This is the fixed half of a dog buckle's latch: it takes the pull from two hooks and passes it to a strap. Use x along the collar, y across, z toward the neck.

It lies at z = 5 to 7 against the housing's wall, over two 3.2 mm holes at x = 31.8, y = ±5.5. The wall is open from x = 37, 21 mm wide. A sliding tongue passes 0.25 mm below it, coming from low x, and must not catch on it.

The hooks close toward y = 0. Their faces start at x = 21.6, y = 1.9 and lean 13 degrees toward the strap as y grows. Their crests rest at y = 2.2 and lift to 4.7 when released. The 15 mm webbing, two layers together 3.04 mm, loops at 3 mm inside radius round x = 51.4, z = 15. Pull: 400 N steady, 1,960 N in test. Wet; 40,000 a year.

The strap pulls about 9 mm off the plate's plane. At 400 N that bends the 20.6 mm neck at 400 × 9 / (20.6 × 2²/6) = 262 MPa, beyond annealed steel, so this is 2 mm hard-rolled 301 from a progressive die.

The front is a spear with two barbs. Their faces lean 13 degrees to match the hooks, so tension draws the hooks in, and they are shaved smooth. The rounded crests reach y = 4.25, which leaves about 2 mm of hold and half a millimetre of clearance on release. At 1,960 N the neck yields at its skin, so it needs a pull test.

The point is chamfered on its underside to steer the tongue below. The rivet holes are countersunk on that side too, so nothing stands in the tongue's way.

The eye turns 39 degrees on an 8 mm radius, four thicknesses, as hard strip needs. Its slot is 16 × 3.8 mm, before a 5.2 mm bar.

The part in CadQuery (millimetres):

```python
"""Catch plate. x and y are the brief's; z = 0 is the plate's underside, which lies at the brief's z = 5."""

from math import radians, tan

import cadquery as cq

PLATE = 2
WEB_W = 15
BAR, SLOT_W, SLOT_L, SLOT_R = 5.2, WEB_W + 1, 3.8, 1.2
EYE_NECK, EYE_W, EYE_ANGLE, EYE_BEND_R, EYE_FLARE, EYE_CORNER = 20.6, 24, 39, 8, 2.8, 4
CATCH_BEND_X = 37
CATCH_SPAN = 11.2
CATCH_X = 21.2
STEM_Y = 1.9
BARB_Y = 4.6
UNDERCUT = 13
TIP_R = 0.3
THROAT_R = 0.6
POINT_X = 16.8
POINT_Y = 1.4
SHOULDER_X = 26.8
LEAD_ANGLE = 30
POINT_LEAD_IN = 1.5
FIX_X = 31.8
FIX_Y = 5.5
FIX_D = 3
FIX_SINK_D = 5.4


def both_sides(half):
    """The corners (x, y, radius) of an outline that is symmetric about x."""
    return half + [(x, -y, r) for x, y, r in reversed(half)]


def outline(corners):
    """A face from its corners (x, y, radius)."""
    points = [c[:2] for c in corners]
    face = cq.Sketch().polygon(points + points[:1])
    for x, y, r in corners:
        if r:
            face = face.vertices(cq.selectors.NearestToPointSelector((x, y, 0))).fillet(r).reset()
    return face


FIXINGS, FIX_HOLE = [(FIX_X, -FIX_Y), (FIX_X, FIX_Y)], FIX_D + 0.2  # room for the scatter of the holes in the housing, which is folded from sheet


def eye_side(span):
    return [(0, EYE_NECK / 2, 0), (0.8, EYE_NECK / 2, 2), (EYE_FLARE, EYE_W / 2, 3), (span + BAR / 2, EYE_W / 2, EYE_CORNER)]


def eye_opening(span):
    return both_sides([(span - BAR / 2 - x, SLOT_W / 2, SLOT_R) for x in (SLOT_L, 0)])


def strap_eye(span):
    """The angled eye for the strap, from the start of its bend; span reaches the middle of its bar."""
    bend_z = PLATE + EYE_BEND_R
    bend = (
        cq.Workplane("YZ")
        .moveTo(0, PLATE / 2)
        .rect(EYE_NECK, PLATE)
        .revolve(EYE_ANGLE, (0, bend_z), (-1, bend_z))
    )
    opening = cq.Workplane("XY").placeSketch(outline(eye_opening(span))).extrude(PLATE)
    eye = (
        cq.Workplane("XY")
        .placeSketch(outline(both_sides(eye_side(span))))
        .extrude(PLATE)
        .cut(opening)
        .rotate((0, 0, bend_z), (0, -1, bend_z), EYE_ANGLE)
    )
    return bend.union(eye)


def on_face(y, gap=0):
    """A point of the barb's undercut face, or of the hook's, which stands a gap behind it."""
    return CATCH_X + gap + (y - STEM_Y) * tan(radians(UNDERCUT)), y


CATCH_THROAT = [(*on_face(BARB_Y), TIP_R), (*on_face(STEM_Y), THROAT_R), (CATCH_X + 2, STEM_Y, 2), (SHOULDER_X, BARB_Y - 0.4, 2)]
CATCH_SIDE = [(POINT_X, POINT_Y, 0), *CATCH_THROAT, (SHOULDER_X, EYE_NECK / 2, 1)]

# it takes the pull from the hooks straight to the strap; all but the eye
catch = (
    cq.Workplane("XY")
    .placeSketch(outline(both_sides(CATCH_SIDE + [(CATCH_BEND_X, EYE_NECK / 2, 0)])))
    .extrude(PLATE)
)

# it steers the tongue under
lead_in = (
    cq.Workplane("XZ")
    .polyline([
        (POINT_X, 0),
        (POINT_X + POINT_LEAD_IN / tan(radians(LEAD_ANGLE)), 0),
        (POINT_X, POINT_LEAD_IN),
    ])
    .close()
    .extrude(BARB_Y, both=True)
)
catch = catch.cut(lead_in)

catch = (
    catch.copyWorkplane(cq.Workplane("YX"))
    .pushPoints([(y, x) for x, y in FIXINGS])
    .cskHole(FIX_HOLE, FIX_SINK_D, 90)
)

result = catch.union(strap_eye(CATCH_SPAN).translate((CATCH_BEND_X, 0, 0)))
```
